- A load platform tips forward about two short pins, one at each front corner. This part holds the inner end of one pin; another plate holds the outer end.
- Datum: the pin's axis and the chassis' outer side face.
- Pin: 10 mm in diameter, crosswise.
- Below: a flange, 37 mm under the axis, 40 mm long fore and aft and centred under the pin. It ends 46.5 mm in from the side face. It is 3 mm thick and folded back from an upright plate at its front, which reaches 118 mm below the flange's top. The fold rounds off the front 6 mm and leaves 34 mm flat.
- The platform's post turns on the pin, and its sleeve ends 45.5 mm in. It wants 1 mm of play there.
- Inboard, a 2 mm washer and a clip on the pin leave room up to 52 mm in.
- Loads at the pin: 500 N down, and 770 N sideways when the loaded machine stands across a slope.
- Outdoors. 600 a year.

The sideways load decides the thickness. It bends the plate about the flange: 770 N x 37 mm = 28.5 N m. At 37 x 5 mm the section modulus is 154 mm³ and the stress 185 MPa. A 4 mm plate would reach 289 MPa, above the 235 MPa yield of S235. The 500 N downward load is small beside this.

The 5 mm also fits the room. The outer face stands 46.5 mm in, which gives the sleeve its 1 mm of play. The inner face is then 51.5 mm in, short of the washer's limit.

A plate that only stands on the flange is too weak at its foot. The same 28.5 N m then goes into the end of the 3 mm flange: a strip 34 mm wide has a modulus of 51 mm³ and would see 559 MPa, and only the fold at its front helps it. Such a plate also leaves no ledge for a fillet on its outer side, where the load pulls. So the plate runs down past the flange's end to 60 mm below the flange's top, and is welded to that end and to the back of the upright plate.

The sleeve pushes the plate inward, against the flange's end. The weld on the upright plate, on average some 30 mm lower, holds against this with 28.5 N m / 30 mm = 950 N, which is little for a weld over 50 mm long. Held below at its front edge only, the plate also twists: 950 N x 18.5 mm = 17.6 N m adds 62 MPa of shear. Together with the bending that makes 214 MPa, still under the yield.

The flange's designer is asked to end the flange 5 mm shorter, 51.5 mm in, and to leave the upright plate its full width. This plate is drawn to suit.

The plate is 37 mm wide, from the flange's rear edge to the back of the upright plate, and it reaches 22 mm above the axis. The top corners are rounded to 4 mm. The hole is 10.3 mm, loose enough for the pin to pass both plates after welding. The part is a flat laser cutting, with no fold.

CAD program (CadQuery, mm):

```python
"""Tip cheek. Runs down past the flange's end, is welded to it and to the upright plate, and carries the pin's inner end. The pin's axis is Z, X points forward and Y up; z = 0 is the plate's middle, 49 mm in from the side face."""

import cadquery as cq

PLATE = 3  # the upright plate; the cheek's front edge meets its back
TOP_Z = 368
PIN_PLAY = 0.3
POST = 40
TIP_Z = 405
TIP_TOP = 22
TIP_PIN_D = 10
TIP_PLATE_T = 5
TIP_FOOT = 60  # how far it runs down below the flange's top

cheek = (
    cq.Workplane("XY", origin=(-POST / 2, TOP_Z - TIP_Z - TIP_FOOT, 0))
    .box(
        POST - PLATE,
        TIP_TOP + TIP_Z - TOP_Z + TIP_FOOT,
        TIP_PLATE_T,
        centered=(False, False, True),
    )
    .edges("|Z")
    .edges(">Y")
    .fillet(4)
    .faces(">Z")
    .workplane(origin=(0, 0, 0))
    .hole(TIP_PIN_D + PIN_PLAY)
)

result = cheek
```
